A fixed wheel axle on a warehouse truck must not creep out of its supports, yet has to come out quickly when the wheel is changed. We need 240 a year of the part that holds it. The axle is 24.98 mm in diameter. Right outside the support's flat outer face it has a round neck, 19 mm in diameter and 5 mm wide, followed by a 4 mm collar of full diameter. The support has two M6 threads, 18 mm either side of the axle's centre and 28 mm above it. The wheel's side thrust goes into the supports, so only friction and vibration push the axle along. The place is close to a dry but dirty floor.

With so little force along the axle, a flat plate that dips into the neck is enough. It is laser-cut from 4.76 mm S235, which leaves 0.24 mm of play in the 5 mm neck.

Its straight lower edge lies 9.7 mm above the axle's centre. That clears the neck's 9.5 mm radius and stands 2.8 mm behind the collar, whose radius is 12.5. A straight edge needs no fitted cut-out, and the plate lifts away once its two screws are out.

The plate is 60 mm wide and rises to 39 mm, which leaves metal all round the 6.6 mm screw holes. Its corners are rounded to 4 mm. Tumbling takes off the burrs, and 8 µm of zinc keeps rust away near the floor.

CAD program (CadQuery, mm):

```python
"""Axle keeper."""

import cadquery as cq

T5 = 4.76
CLEAR = {3: 3.4, 4: 4.5, 5: 5.5, 6: 6.6, 8: 9, 10: 11, 12: 13.5, 16: 17, 20: 21}
KEEPER_SCREWS = [(-18, 28), (18, 28)]


def panel(x0, x1, y0, y1, thickness, r):
    return (
        cq.Workplane("XY")
        .center((x0 + x1) / 2, (y0 + y1) / 2)
        .rect(x1 - x0, y1 - y0)
        .extrude(thickness)
        .edges("|Z")
        .fillet(r)
    )


def holes(d, spots):
    return cq.Workplane("XY").pushPoints(spots).circle(d / 2).extrude(T5)


result = panel(-30, 30, 9.7, 39, T5, 4).cut(holes(CLEAR[6], KEEPER_SCREWS))
```
